A solenoid's pin stops a spinning star in a robot joint. Design the holder that carries the solenoid and leads the pin's force into the housing.

Datum: joint axis, and the housing pad's face as z = 0.
- Pad: centred at 33.5 mm radius, 22 mm across and 8 mm deep radially, with two M4 threads 14 mm apart and a hole for a 4 mm dowel midway.
- Star: 27.5 mm radius, its faces at z = 6.2 and 8.2. Above it spins a stack of 20 mm radius.
- Solenoid: axis at 26 mm radius; nose 8 mm across, 5 mm long, with a flat that fixes its angle. From the shoulder above the nose, the pin's tip stands 4.8 mm down when drawn in, 7.8 mm when out.
- A circuit board, 1.6 mm thick, lies on the pad's level with a window 26 mm wide, open from 28 mm to at least 39 mm radius.

The pin takes 223 N sideways at the star. Dry surroundings; 24,000 a year.

The pin must cross the whole star when out, down to z = 6.2. Its tip is then 7.8 mm below the solenoid's shoulder, so the block's top lies at z = 14.

The block is an L. Its foot stands on the pad from 28.5 to 38.5 mm radius, 1 mm outside the star. Its nose reaches over the star to 20.5 mm radius, 0.5 mm short of the spinning stack. The nose's underside is at z = 8.8, only 0.6 mm above the star, so little of the pin is unsupported.

The 223 N acts 7.5 mm inside the dowel's radius. The dowel takes the push and the two M4 screws resist the twist. The block is 25 mm wide and passes the board's window, so the board carries none of this.

An M3 set screw from the side bears on the solenoid's flat. Tempered 42CrMo4 keeps the 1.5 mm wall in front of the solenoid's hole strong. The stepped shape with holes from two sides is milled from bar, then blackened.

The model, in CadQuery:

```python
"""Brake block. It stands on the housing, through a window in the board, and holds the solenoid's nose close over the star."""

import cadquery as cq

PRESS = 0.01  # on the radius
CLEAR = {2.5: 2.9, 3: 3.4, 4: 4.5, 5: 5.5, 6: 6.6, 8: 9, 12: 13.5}

BOARD = 1.6
BRAKE_Z = 1.6
CIRCLIP = 1.2
SPACER = 1
FRICTION = 0.8
STAR = 2
SOLENOID_R = 26
NOSE_R = 4
NOSE_SCREW = (3, 8)
BRAKE_BLOCK = (18, 25, 14)
BLOCK_NOSE_R = 20.5
BLOCK_FOOT_R = 28.5
BLOCK_PIN_R = 33.5
BLOCK_SCREWS = 14
BLOCK_STEP = BOARD + BRAKE_Z + CIRCLIP + SPACER + FRICTION + STAR + 0.6  # the block's nose clears the star
PIN = 4


def nose_screw_at(y):
    """A place on the axis of the solenoid's set screw in the brake block, with z outward."""
    return cq.Plane((SOLENOID_R, y, (BLOCK_STEP + BRAKE_BLOCK[2]) / 2), (1, 0, 0), (0, 1, 0))


deep, wide, high = BRAKE_BLOCK
back = BLOCK_NOSE_R + deep
block = (
    cq.Workplane("XZ")
    .polyline([(BLOCK_FOOT_R, 0), (back, 0), (back, high), (BLOCK_NOSE_R, high), (BLOCK_NOSE_R, BLOCK_STEP), (BLOCK_FOOT_R, BLOCK_STEP)])
    .close()
    .extrude(wide / 2, both=True)
    .cut(cq.Workplane("XY").center(SOLENOID_R, 0).circle(NOSE_R).extrude(high))
    .cut(cq.Workplane(nose_screw_at(0)).circle(NOSE_SCREW[0] / 2).extrude(wide))
    .cut(cq.Workplane("XY").center(BLOCK_PIN_R, 0).circle(PIN / 2 - PRESS).extrude(high))
    .cut(
        cq.Workplane("XY")
        .pushPoints([(BLOCK_PIN_R, -BLOCK_SCREWS / 2), (BLOCK_PIN_R, BLOCK_SCREWS / 2)])
        .circle(CLEAR[4] / 2)
        .extrude(high)
    )
)

result = block
```
